- A swinging stop that lets a robot's base joint turn 182° each way from its middle before it is caught.
- It hangs on a 56 mm pin, 220 mm from the joint's axis, in a gap 20.4 mm high. The pin has two flats 32 mm apart, square to the line to the joint's axis.
- A fixed peg, 25 mm thick with a rounded inner end, passes outside the pin. The centre of its rounding runs at 284 mm from the joint's axis and its tip at 272 mm. It may arrive from either side, and must get 2° past the pin before it is held.
- Inboard, a reducer 345 mm in diameter turns with the pin.
- Stop load: 38 kN along the peg's path.
- Greasy, dusty surroundings; 1,000 a year.

I let the pin's own flats end the swing, so the dog needs no second stop. With a 32 mm nose, the peg is 2° past the pin when the dog has swung 35°. The hole is therefore the 32 mm tongue swept 35° each way inside a 56.4 mm circle.

In that position the force square to the nose is 38 / cos 33° = 45 kN, 58 mm from the pin, or 2.6 kN m. It presses only on the outer 12 mm of half of each flat, as the sweep to the other side cuts away the rest of the dog's bearing face. On these 12 × 20 mm it reaches up to 420 MPa at the ends. The force itself also pushes square to the flats with 45 × sin 35° = 26 kN, which adds 55 MPa on one of them and makes 475 MPa. That would dent S355, so the dog is cut by laser from 20 mm wear plate of 450 HB. As rolled, such plate can be more than 0.4 mm too thick and would jam in the gap, so whatever is over 20 mm is ground off.

Beside the hole the dog widens to 124 mm, which leaves 34 mm of metal on each side. Even swung over, these shoulders stay within 268 mm of the joint's axis, so the peg passes them and meets only the nose. The nose reaches 92 mm from the pin and overlaps the peg by 40 mm.

The part in build123d (millimetres):

```python
"""Stop dog. The origin lies on the pin's axis, in one face of the plate; x points along the nose, away from the joint's axis."""

import math
from build123d import *

def on_z(z, x=0, y=0, way=1):
    return Plane((x, y, z), (1, 0, 0), (0, 0, way))


def polar(radius, angle):
    return radius * math.cos(math.radians(angle)), radius * math.sin(math.radians(angle))


OVERTRAVEL = 2  # degrees that the peg gets past the pin before it is held
PEG_RADIUS = 284
PEG_THICK = 25
DOG_PIVOT = 220
DOG_THICK = 20
DOG_NOSE = 32
DOG_PLAY = 0.4
DOG_SIDE = ((92, DOG_NOSE / 2, DOG_NOSE / 2), (42, DOG_NOSE / 2, 12), (10, 62, 8), (-10, 62, 8), (-42, 20, 30))
DOG = (*DOG_SIDE, *((u, -v, radius) for u, v, radius in DOG_SIDE[::-1]))
PEG_FROM_PIVOT = Vector(polar(PEG_RADIUS, OVERTRAVEL)) - Vector(DOG_PIVOT, 0)
DOG_SWING = round(PEG_FROM_PIVOT.get_angle(Vector(1, 0)) + math.degrees(math.asin((DOG_NOSE + PEG_THICK) / 2 / PEG_FROM_PIVOT.length)))
TANG_D = 56
TANG_FLATS = 32
CUT = Mode.SUBTRACT


def rounded_corners(points):
    """For each corner of an outline: the point itself, or the start, middle and end of its arc."""
    for before, corner, after in zip((points[-1], *points), points, (*points[1:], points[0])):
        here, radius = Vector(corner[:2]), corner[2] if len(corner) > 2 else 0
        if not radius:
            yield (here,)
            continue
        back, on = (Vector(before[:2]) - here).normalized(), (Vector(after[:2]) - here).normalized()
        half = math.radians(back.get_angle(on)) / 2
        yield here + back * (radius / math.tan(half)), here + (back + on).normalized() * (radius / math.sin(half) - radius), here + on * (radius / math.tan(half))


def outline(points, plane=Plane.XY):
    bends = list(rounded_corners(points))
    with BuildSketch(plane) as sketch:
        with BuildLine():
            for bend, following in zip(bends, bends[1:] + bends[:1]):
                if len(bend) == 3:
                    ThreePointArc(*bend)
                if (bend[-1] - following[0]).length > 1e-6:
                    Line(bend[-1], following[0])
        make_face()
    return sketch.sketch


def prism(points, plane, low, high, mode=Mode.ADD):
    extrude(outline(points, plane.offset(low)), amount=high - low, dir=plane.z_dir, mode=mode)


def spin(profile, plane=Plane.XY, mode=Mode.ADD):
    """Revolves an outline of (radius, height, corner radius) about the plane's normal."""
    revolve(outline(profile, Plane(plane.origin, plane.x_dir, -plane.y_dir)), Axis(plane.origin, plane.z_dir), mode=mode)


def to_axis(profile):
    return ((0, profile[0][1]), *profile, (0, profile[-1][1]))


def disc(d, low, high, plane=Plane.XY, mode=Mode.ADD, draft=0):
    spin(to_axis(((d / 2 + (high - low) * math.tan(math.radians(draft)), low), (d / 2, high))), plane, mode)


def spots(plane, points):
    return [Plane(plane.location * Pos(*point)) for point in points]


def drill(plane, points, *steps, point=True):
    """Holes into the plane: (diameter, depth) for each step, the last ending in the drill's point."""
    profile, top = [(0, 0)], 0
    for d, depth in steps:
        profile += [(d / 2, -top), (d / 2, -depth)]
        top = depth
    with BuildPart() as hole:
        spin((*profile, (0, -top - 0.3 * d * point)))
    if points:
        add([spot.location * hole.part for spot in spots(plane, points)], mode=CUT)


def plate(shape, thick, *holes, windows=()):
    """A flat piece, round if its shape is a diameter; holes are (diameter, points)."""
    if isinstance(shape, tuple):
        prism(shape, Plane.XY, 0, thick)
    else:
        disc(shape, 0, thick)
    for d, points in holes:
        drill(on_z(thick), points, (d, thick), point=False)
    for window in windows:
        prism(window, Plane.XY, 0, thick, CUT)


with BuildSketch() as swept_tang:
    for angle in (-DOG_SWING, 0, DOG_SWING):
        Rectangle(TANG_FLATS, 2 * TANG_D, rotation=angle)
    Circle((TANG_D + DOG_PLAY) / 2, mode=Mode.INTERSECT)
with BuildPart() as dog:
    plate(DOG, DOG_THICK)
    extrude(swept_tang.sketch, amount=DOG_THICK, mode=CUT)

result = dog.part
```
